The outer link of a palletizing robot, 400 a year, joins the driven elbow to a passive wrist 590 mm away. Sideways positions count from its middle plane. On one side the elbow reducer's flange (145 mm, sixteen M6 on a 135 circle, body 122) seats at 37; on the other a motor with a 70 mm pilot and four M6 on a 90 circle seats at 45, in line with it. The wrist's fork is 85 wide inside and turns on a 20 mm shaft. An electrical box and four lead clips sit on top, and a stop bracket for a levelling rod on the reducer's side. Buffers on the lower arm, at radius 95, must be met with the elbow 31 degrees below and 76 above square. At square, a 6 mm pin through the lower arm enters this link at radius 89, toward the wrist, to zero the elbow. The elbow drives it with up to 412 N m, and every kilogram loads the motors behind it.

Low weight and a hollow shape point to A356, sand cast round two cores: one for the reducer's room, one for the beam. The beam is a box 76 wide with 6 mm walls and chamfered edges. Its top and bottom each slope by 4.3 degrees, as the bending moment falls toward the wrist. Near the elbow it is about 120 high, and 412 N m gives less than 10 MPa there, so the walls are not at their strength limit.

Three 32 mm holes in one side hold the beam's core and let the sand out; plugs close them. The tip is 80 wide, 2.5 mm clear of the fork on each side, and its full width guides the shaft. A short bore behind the motor's seal seat is the datum for the reducer's seat, which is cut from the other side. Cross ribs carry the box and clips, so only small pads are machined on the sloping top. Two side lugs meet the buffers flat.

CAD program (CadQuery, mm):

```python
"""Forearm."""

import math
import cadquery as cq


def polar(r, angle, about=(0, 0)):
    return about[0] + r * math.cos(math.radians(angle)), about[1] + r * math.sin(math.radians(angle))


def ring_of(count, r, start=0, about=(0, 0)):
    return [polar(r, start + 360 * k / count, about) for k in range(count)]


def off_radius(r, angle, offset, about=(0, 0)):
    """A point beside a radius; a positive offset lies anticlockwise of it."""
    return polar(offset, angle + 90, polar(r, angle, about))


FOREARM = 590
J3_RANGE = (-30, 75)  # J3 is the elbow: 60 to 165 deg between the arms; the controller also keeps the forearm within -70 to +30 deg of the level
STOCK = 2.5  # on the machined faces of castings
DRAFT = 1.5
SLOPE = math.tan(math.radians(DRAFT))
LEAD_IN = 0.5  # chamfer of seats, spigots and shaft ends
BUFFER = 6
OVERRUN = 1  # deg past the end of its range, an axis meets its buffer
ZERO_PIN = 6  # the elbow is zeroed with a ground pin, which fits a reamed hole in the lower arm and one here
PITCH = {5: 0.8, 6: 1}


def near(y, x=0, z=0):
    """A face that looks toward -y; its own x and y are the robot's x and z."""
    return cq.Plane((x, y, z), (1, 0, 0), (0, -1, 0))


def far(y, x=0, z=0):
    return cq.Plane((x, y, z), (1, 0, 0), (0, 1, 0))


def rear(x, y=0, z=0):
    return cq.Plane((x, y, z), (0, -1, 0), (-1, 0, 0))


def flipped(spots):
    """The same pattern, seen from its other side."""
    return [(x, -y) for x, y in spots]


def holes(face, spots, d, depth, tap=False, through=False):
    """Equal holes in one face: drilled, reamed or tapped."""
    tool = cq.Workplane(face).workplane(offset=1).pushPoints(spots).circle(d / 2).extrude(-(depth + 1 + through))
    if tap and not through:
        core, drilled = d - PITCH[d], depth + 3 * PITCH[d]
        tool = tool.pushPoints(spots).circle(core / 2).extrude(-(drilled + 1))
    return tool


def seat(face, d, depth=0, fit=False, above=2 * STOCK):
    """A round recess below a face; one that fits something has a lead-in. With no depth it is a spot face."""
    tool = cq.Workplane(face).workplane(offset=-depth).circle(d / 2).extrude(depth + above)
    if fit:
        cone = cq.Solid.makeCone(d / 2 + LEAD_IN, d / 2 - LEAD_IN, 2 * LEAD_IN, face.origin, face.zDir * -1)
        tool = tool.union(cq.Workplane(obj=cone))
    return tool


def flat(face, length, width, above=2 * STOCK):
    """A pad that is faced off."""
    return cq.Workplane(face).box(length, width, above, centered=(True, True, False))


def outline(points, round_at=None):
    """A closed sketch through points; round_at: {index of a corner: radius}."""
    sketch = cq.Sketch().polygon([*points, points[0]])
    for k, radius in (round_at or {}).items():
        sketch = sketch.reset().vertices(cq.selectors.NearestToPointSelector((*points[k], 0))).fillet(radius)
    return sketch.reset()


def spin(points, x=0, round_at=None):
    """Revolves (radius, y) points about a line along y."""
    return cq.Workplane("XY", origin=(x, 0, 0)).placeSketch(outline(points, round_at)).revolve(360, (0, 0, 0), (0, 1, 0))


def pad(plane, length, width, radius, height):
    """A drafted block with round corners, standing on a plane."""
    less = 2 * height * SLOPE
    foot, crown = [cq.Sketch().rect(length - s, width - s).vertices().fillet(radius - s / 2).reset() for s in (0, less)]
    return cq.Workplane(plane).placeSketch(foot, crown.moved(cq.Location(cq.Vector(0, 0, height)))).loft(ruled=True)


def drafted(plane, points, length, round_at=None):
    """An outline, drawn out from the parting with draft."""
    return cq.Workplane(plane).placeSketch(outline(points, round_at)).extrude(length, taper=DRAFT)


MOTOR_PILOT = 70
MOTOR_BOLTS = ring_of(4, 90 / 2, 45)

# A two-stage cycloidal reducer. Depths count from the output face.
RV20_FLANGE = 145
RV20_FLANGE_TO = 30
RV20_BODY = 122
RV20_LENGTH = 65
RV20_CASE_BOLTS = ring_of(16, 67.5, 11.25)

LUG_Y = -47
ELBOW_R = 81
J3_SEAT = -37  # the elbow reducer's flange in the forearm
ELBOW_LUG_R, ELBOW_LUG_ANGLE, ELBOW_LUG_HALF = 95, 240, 10  # carries the elbow's two buffers
ZERO_PIN_R = 89
FOREARM_FACE, FOREARM_BACK, FOREARM_PARTING = -58, 45, -25
BEAM_HALF, BEAM_ROOT, BEAM_TAPER, BEAM_CHAMFER, BEAM_WALL = 38, 68, 4.3, 13, 6
TIP_R, TIP_HALF = 29, 40


def beam_top(x=0, y=0, z=0):
    """The sloping top; x runs along it."""
    c, s = math.cos(math.radians(BEAM_TAPER)), math.sin(math.radians(BEAM_TAPER))
    return cq.Plane((x * c + z * s, y, BEAM_ROOT - x * s + z * c), (c, 0, -s), (s, 0, c))


CLIP_X, CLIP_RISE, CLIP_Y = (205, 302, 399, 496), 4, -6
BOX_PADS = (66, 126)
BOX_RISE = 16
BOX_FOOT_SCREWS = [(x, y) for x in BOX_PADS for y in (-14, 10)]
CORE_PLUGS = [(165, 0), (315, 0), (465, 0)]
CORE_PLUG_D = 32
BLOCK_X, BLOCK_Y, BLOCK_SCREWS = 362, -42, [(-7, 17), (7, 17)]
WRIST_SHAFT = 20
FOREARM_RIM = seat(near(FOREARM_FACE), 2 * ELBOW_R + 44)
FOREARM_FLANGE = seat(near(FOREARM_FACE), RV20_FLANGE + 1, J3_SEAT - FOREARM_FACE)
FOREARM_J3_SEAT = seat(near(J3_SEAT), RV20_BODY, RV20_LENGTH - RV20_FLANGE_TO + 2, True)
FOREARM_J3_HOLES = holes(near(J3_SEAT), RV20_CASE_BOLTS, 6, 16, tap=True)
FOREARM_ZERO_HOLE = holes(near(FOREARM_FACE), [(ZERO_PIN_R, 0)], ZERO_PIN, 12)
FOREARM_BLOCK = flat(near(BLOCK_Y, BLOCK_X, 4), 42, 46)
FOREARM_BLOCK_HOLES = holes(near(BLOCK_Y, BLOCK_X), BLOCK_SCREWS, 5, BEAM_WALL - BLOCK_Y - BEAM_HALF, tap=True, through=True)
FOREARM_TIP = [flat(side, 64, 64) for side in (near(-TIP_HALF, FOREARM), far(TIP_HALF, FOREARM))]
FOREARM_SHAFT_HOLE = holes(near(-TIP_HALF, FOREARM), [(0, 0)], WRIST_SHAFT, 2 * TIP_HALF, through=True)
FOREARM_MOTOR = flat(far(FOREARM_BACK), 92, 92)
FOREARM_MOTOR_PILOT = seat(far(FOREARM_BACK), MOTOR_PILOT, 4, True)
FOREARM_MOTOR_SEAL = seat(far(FOREARM_BACK - 4), 47, 9, True)
FOREARM_DATUM = seat(far(FOREARM_BACK - 4 - 9), 42, 8)  # H7: the reducer's seat is set up from this bore
FOREARM_MOTOR_HOLES = holes(far(FOREARM_BACK), MOTOR_BOLTS, 6, 13, tap=True)
FOREARM_PLUG_SEATS = [seat(far(BEAM_HALF, x, z), CORE_PLUG_D, BEAM_WALL + 1, True) for x, z in CORE_PLUGS]
FOREARM_BOX_PADS = [flat(beam_top(x, -2, BOX_RISE), 22, 56) for x in BOX_PADS]
FOREARM_BOX_HOLES = holes(beam_top(z=BOX_RISE), BOX_FOOT_SCREWS, 5, 10, tap=True)
FOREARM_CLIP_PADS = [flat(beam_top(x, -2, CLIP_RISE), 22, 56) for x in CLIP_X]
FOREARM_CLIP_HOLES = holes(beam_top(z=CLIP_RISE), [(x, CLIP_Y) for x in CLIP_X], 4, CLIP_RISE + BEAM_WALL, tap=True, through=True)
FOREARM_NIPPLE = holes(rear(-75.5, 4), [(0, 0)], 6, 20, tap=True, through=True)


def beam_section(x, wall=0):
    """The forearm across: a box with chamfered edges, deepest at the parting."""
    h, w, c = BEAM_ROOT - x * math.tan(math.radians(BEAM_TAPER)) - wall, BEAM_HALF - wall, BEAM_CHAMFER - wall / 2
    lean = (2 * w - 2 * c) * SLOPE
    half = [(-w, h - c), (c - w, h), (w - c, h - lean), (w, h - lean - c)]
    return cq.Wire.makePolygon([cq.Vector(x, y, z) for y, z in half + flipped(half)[::-1]], close=True)


def forearm_lugs():
    """Side outlines of the two lugs that meet the elbow's buffers, each with one flank flat on them."""
    offset = ELBOW_LUG_HALF + BUFFER - (FOREARM_PARTING - LUG_Y) * SLOPE
    raised, lowered = [[off_radius(r, ELBOW_LUG_ANGLE - end + side * OVERRUN, side * offset) for r in (ELBOW_R - 10, ELBOW_LUG_R + 13)] for end, side in zip(J3_RANGE[::-1], (-1, 1))]
    return raised + [(-100, 54), (-50, 54)], lowered + [(29, -107), (42, -60)]  # the upper lug, then the lower


def forearm_outside():
    forearm = cq.Workplane(obj=cq.Solid.makeLoft([beam_section(0), beam_section(FOREARM - 8)]))
    face = FOREARM_FACE - STOCK
    forearm = forearm.union(spin(
        [(0, face), (ELBOW_R + (face - FOREARM_PARTING) * SLOPE, face), (ELBOW_R, FOREARM_PARTING), (ELBOW_R - 4 * SLOPE, FOREARM_PARTING + 4),
         (77, -10), (74, 14), (61, BEAM_HALF + 1), (0, BEAM_HALF + 1)], round_at={5: 12}))

    # the motor's pad, blended into the hub
    forearm = forearm.union(pad(far(20), 86, 86, 8, FOREARM_BACK + STOCK - 20))
    foot = cq.selectors.BoxSelector((-44, BEAM_HALF + 0.5, -44), (44, BEAM_HALF + 1.5, 44), boundingbox=True)
    forearm = forearm.edges(foot).fillet(5)

    tip = TIP_HALF + STOCK
    forearm = forearm.union(spin([(0, -tip), (TIP_R - 0.5, -tip), (TIP_R, FOREARM_PARTING), (TIP_R - 1.8, tip), (0, tip)], FOREARM))
    forearm = forearm.union(pad(near(-BEAM_HALF + 1, ELBOW_R + 2), 28, 22, 9, -face - BEAM_HALF + 1))  # takes the pin that zeroes J3

    # the block's pad, blended into the beam
    forearm = forearm.union(pad(near(-BEAM_HALF + 1, BLOCK_X, 4), 36, 40, 4, -BLOCK_Y + STOCK - BEAM_HALF + 1))
    foot = cq.selectors.BoxSelector((BLOCK_X - 19, -BEAM_HALF - 0.5, -17), (BLOCK_X + 19, -BEAM_HALF + 0.5, 25), boundingbox=True)
    forearm = forearm.edges(foot).fillet(3)

    for lug in forearm_lugs():
        forearm = forearm.union(drafted(near(FOREARM_PARTING), lug, FOREARM_PARTING - FOREARM_FACE - 0.5, {1: 2, 2: 2}))
    for stations, rise in ((BOX_PADS, BOX_RISE), (CLIP_X, CLIP_RISE)):  # ribs across the top, for the box and the clips
        for x in stations:
            corners = [beam_top(x + u, 0, v).origin for u, v in ((-9, -4), (9, -4), (9, rise + STOCK), (-9, rise + STOCK))]
            rib = [(p.x, p.z) for p in corners]
            forearm = forearm.union(drafted(near(FOREARM_PARTING), rib, 1.5))
            forearm = forearm.union(drafted(far(FOREARM_PARTING), flipped(rib), 20 - FOREARM_PARTING))
    return forearm


def forearm_rooms():
    """The cores: the elbow reducer's room, and the beam's with its three holes."""
    r = RV20_BODY / 2 - 3
    hub = spin([(0, FOREARM_FACE - 4), (r + 12, FOREARM_FACE - 4), (r + 12, J3_SEAT - STOCK), (r, J3_SEAT - STOCK), (r, 10), (36, 26), (0, 27)], round_at={4: 8, 5: 8})
    beam = cq.Workplane(obj=cq.Solid.makeLoft([beam_section(84, BEAM_WALL), beam_section(FOREARM - 26, BEAM_WALL)]))
    beam = beam.edges().fillet(4)
    for x, z in CORE_PLUGS:
        beam = beam.union(cq.Workplane(far(BEAM_HALF - 2 * BEAM_WALL, x, z)).circle(CORE_PLUG_D / 2 - 2).extrude(2 * BEAM_WALL + 1))
    return hub, beam


forearm = forearm_outside()
for room in forearm_rooms():
    forearm = forearm.cut(room)
for feature in (FOREARM_RIM, FOREARM_FLANGE, FOREARM_J3_SEAT, FOREARM_J3_HOLES, FOREARM_ZERO_HOLE, FOREARM_BLOCK, FOREARM_BLOCK_HOLES, *FOREARM_TIP, FOREARM_SHAFT_HOLE,
                FOREARM_MOTOR, FOREARM_MOTOR_PILOT, FOREARM_MOTOR_SEAL, FOREARM_DATUM, FOREARM_MOTOR_HOLES, *FOREARM_PLUG_SEATS,
                *FOREARM_BOX_PADS, FOREARM_BOX_HOLES, *FOREARM_CLIP_PADS, FOREARM_CLIP_HOLES, FOREARM_NIPPLE):
    forearm = forearm.cut(feature)

result = forearm
```
